This piece closes one end of a small air cylinder, guides the piston rod and carries its seal. Measure from the shoulder in the cylinder mouth, outward positive.

- Mouth: 12 mm bore outside the shoulder. Inside it the bore is 10.8 mm.
- Air enters that inner bore through holes up to 2 mm wide, centred 3 and 6 mm inside the shoulder. They must stay open.
- A retaining ring's inner face lies at +5.4 mm, with a loose 0.5 mm disc under it.
- The 5.96 mm rod runs in a pressed bush, 7 mm outside and 5 mm long, and a 9 x 2.2 mm seal outside the bush.
- An O-ring of 10 x 1 mm seals the mouth.
- The piston's bumper, 8.5 mm across, must stop at -7.5 mm.
- Air at 0.6 MPa pushes the cover outward with 51 N.
- 16,000 a year.

Every surface is round and shares the rod's axis, so the cover is turned from 6061-T6 bar. Seal pocket, bush seat and pilot are cut in one chucking, which keeps the rod central.

The head is 4.85 mm long: 5.4 less the disc and 0.05 mm of play. Its O-ring groove leaves 0.8 mm to the mouth's wall, so the 1 mm cord is squeezed by about a fifth. The seal pocket is 2.3 mm deep for a 2.2 mm seal.

The bush goes in from outside, down to a step where the bore narrows to 6.3 mm. The step sets its depth, and the rod passes it freely.

A 10.75 mm pilot centres the cover. It ends 2.7 mm in and tapers off over 1 mm, so that the nearer air hole stays partly open. From there a 9 mm nose runs on to -7.5 mm as the piston's stop. The gap of 0.9 mm round it carries the air to the piston.

CAD program (build123d, mm):

```python
"""Rod cover."""

from build123d import *

edge_break = 0.3
relief_d = 10.8
mouth_d = 12
mouth_depth = 8  # from the cylinder's end face down to the shoulder
end_ring_groove_width = 0.7
end_ring_land = 1.9
disc_thickness = 0.5
bush_d = 7
bush_length = 5
shaft_way_d = 6.3  # behind each bush; the step is the shoulder that it is pressed onto
seal_d = 9
seal_room = 2.3
cover_d = mouth_d - 0.12
cover_pilot_d, cover_pilot, cover_pilot_lead = relief_d - 0.05, 2.7, 1  # the bush swells the pilot by 0.015
end_ring_z = mouth_depth - end_ring_land - end_ring_groove_width
cover_play = 0.05
cover_head = end_ring_z - disc_thickness - cover_play
cover_nose_d, cover_nose = 9, 7.5  # the ring gap round the nose leads the air to the piston
cord_groove_depth = 0.8
cord_groove_width = 1.3
cover_groove_z = 1
ON_END = (Align.CENTER, Align.CENTER, Align.MIN)
SUNK = (Align.CENTER, Align.CENTER, Align.MAX)


def rim(part, radius, z):
    """The round edge of that radius at that height."""
    rounds = part.edges().filter_by(GeomType.CIRCLE)
    return rounds.filter_by(lambda e: abs(e.radius - radius) < 1e-4 and abs(e.arc_center.Z - z) < 1e-4)


def ring(outside, bore, thickness):
    """A plain ring that stands on z = 0."""
    with BuildPart(mode=Mode.PRIVATE) as plain:
        with BuildSketch():
            Circle(outside / 2)
            Circle(bore / 2, mode=Mode.SUBTRACT)
        extrude(amount=thickness)
    return plain.part


with BuildPart() as cover:
    seal_floor = cover_head - seal_room
    Cylinder(cover_d / 2, cover_head, align=ON_END)
    Cylinder(cover_pilot_d / 2, cover_pilot, align=SUNK)
    with Locations((0, 0, -cover_pilot)):
        Cone(cover_nose_d / 2, cover_pilot_d / 2, cover_pilot_lead, align=SUNK)
    Cylinder(cover_nose_d / 2, cover_nose, align=SUNK)
    Hole(shaft_way_d / 2)
    with Locations((0, 0, cover_head)):
        CounterBoreHole(bush_d / 2, seal_d / 2, seal_room, seal_room + bush_length)
    with Locations((0, 0, cover_groove_z)):
        add(ring(mouth_d, mouth_d - 2 * cord_groove_depth, cord_groove_width), mode=Mode.SUBTRACT)
    chamfer(rim(cover, cover_d / 2, cover_head) + rim(cover, cover_nose_d / 2, -cover_nose)
            + rim(cover, seal_d / 2, cover_head) + rim(cover, bush_d / 2, seal_floor), edge_break)
    chamfer(rim(cover, cover_d / 2, 0), edge_break / 2)

result = cover.part
```
